- Caps the end of a drone's skid and is what touches the ground. Datum: the skid's axis, which lies level, and its end face.
- Skid: aluminium tube, 16 mm outside, with a cut end.
- Fittings further in along the same skid reach 11.3 mm below its axis. They need about 5 mm of clearance from flat ground, unloaded.
- Each end takes 112.5 N at landing, at up to 0.5 m/s.
- It has to stay on, and stay the right way up, when the skid drags through grass or gravel.
- Sun, ozone and water, all year.
- Number needed: 200 a year.

Rubber is the obvious choice for grip and a soft touch, and EPDM stands up to sun and ozone. The bottom has to lie at least 16.3 mm under the skid's axis. A round cap of that radius would be heavy, so I keep the barrel at 27 mm and add a 3 mm deeper sole on one side. That makes 16.5 mm, with 8.5 mm of rubber under the tube.

The bore is 15.4 mm and stretches over the 16 mm tube for 24 mm. Its last 6 mm narrow to 14.8 mm for a tighter hold. Cement keeps the sole pointing down.

The outer end is domed, so it rides over tall grass. The dome stops 4.5 mm above the ground, though, and there the sole begins with a step that has only a 1 mm bevel, so short grass and gravel can catch on it. Under the sole, that bevel must grow to 4.5 mm before the mould is cut, which leaves no upright face there. Toward the mouth the sole stands 5 mm below the neck, again with only a 1 mm bevel, and whatever catches there pulls the cap off the tube. That bevel must grow to 5 mm, and 9 mm of the sole's length then keeps its full depth. The bore only gets narrower with depth, so the core of a two-part mould pulls straight out.

The part in CadQuery (millimetres):

```python
"""Foot. The domed cap on a skid's end. Along Z from its mouth, with its sole toward +Y."""

import cadquery as cq

lead_in = 0.5
foot_d = 27
foot_sole = 3  # more rubber under the skid, which keeps the fittings further in 5 mm off the ground
foot_length = 34
foot_neck = (23, 4)  # diameter and length
foot_barrel = 21.5  # from the mouth to the dome
foot_dome_d = 24
foot_dome_radius = 15
foot_shoulder = 1
foot_tip_d = 8
foot_bore = 15.4  # stretches over the skid
foot_ring = (14.8, 6)  # a tighter band at the bottom of the bore: diameter and length
foot_depth = 24
foot_hollow = 12

(neck_d, neck_length), (ring_d, ring_length) = foot_neck, foot_ring
foot = (
    cq.Workplane("XZ")
    .moveTo(0, 0)
    .lineTo(neck_d / 2, 0)
    .lineTo(neck_d / 2, foot_barrel)
    .lineTo(foot_dome_d / 2, foot_barrel)
    .radiusArc((foot_tip_d / 2, foot_length), -foot_dome_radius)
    .lineTo(0, foot_length)
    .close()
    .revolve(360, (0, 0), (0, 1))
)
barrel = (
    cq.Workplane("XY", origin=(0, 0, neck_length - foot_shoulder))
    .center(0, foot_sole / 2)
    .slot2D(foot_sole + foot_d, foot_d, 90)
    .extrude(foot_barrel - neck_length + foot_shoulder)
    .faces("|Z")
    .edges()
    .chamfer(foot_shoulder)
)
bore = (
    cq.Workplane("XZ")
    .moveTo(0, foot_depth + foot_hollow / 2)
    .radiusArc((foot_hollow / 2, foot_depth), foot_hollow / 2)
    .lineTo(ring_d / 2, foot_depth)
    .lineTo(ring_d / 2, foot_depth - ring_length)
    .lineTo(foot_bore / 2, foot_depth - ring_length - 3 * lead_in)
    .lineTo(foot_bore / 2, 2 * lead_in)
    .lineTo(foot_bore / 2 + 2 * lead_in, 0)
    .lineTo(0, 0)
    .close()
    .revolve(360, (0, 0), (0, 1))
)

result = foot.union(barrel).cut(bore)
```
